A tracked mower has two upright steel side plates, each carrying a track on its outside. This part ties the plates together low down at the rear.

- The plates' inside faces are flat, parallel and 584 mm apart.
- On each face there is a free area 60 mm long and 80 mm high for the joint.
- Worst case: the whole machine rests on one track. That puts 1,600 N at 81 mm outside the plate's inside face, and this part must be able to take the resulting moment alone.
- It works in wet grass, mud and thrown clippings.
- 1,000 a year.

The moment is 1,600 N x 81 mm, or 130 N m, and it can come from either side. A closed square section suits that, because it is just as strong against sideways bending when one plate is pushed ahead of the other, and it also resists twist when one plate pitches against the other. I take 40 x 40 x 2 mm box tube in S235, which fits the free area and leaves room for a weld all round. Its section modulus is about 3,180 mm3 at the vent hole, so the stress there is 41 MPa.

The tube is sawn square to 584 mm and butts against both plates, so its length sets their spacing and no end plates are needed. Welding closes both ends. A 5 mm hole in the middle of the lower wall lets the hot air out while the last seam is made, and drains the tube afterwards.

The part in FreeCAD (millimetres):

```python
"""Rear cross tube."""

import FreeCAD as App
import Part
from FreeCAD import Vector

PLATE = 3
HALF = 295  # to the outside of a side plate
INSIDE = HALF - PLATE
TUBE_WALL = 2
CROSS, WELD_VENT = 40, 5
half_length = INSIDE


def rounded_bar(size, radius):
    """Square bar along Y, centred on the origin, with rounded long edges."""
    bar = Part.makeBox(size, 2 * half_length, size, Vector(-size / 2, -half_length, -size / 2))
    long_edges = [e for e in bar.Edges if abs(e.Length - 2 * half_length) < 1e-6]
    return bar.makeFillet(radius, long_edges)


tube = rounded_bar(CROSS, 2 * TUBE_WALL)
tube = tube.cut(rounded_bar(CROSS - 2 * TUBE_WALL, TUBE_WALL))

# weld vent
vent = Part.makeCylinder(WELD_VENT / 2, 3 * TUBE_WALL, Vector(0, 0, -CROSS / 2 - 1.5 * TUBE_WALL))
tube = tube.cut(vent)

result = tube
Part.show(result)
```
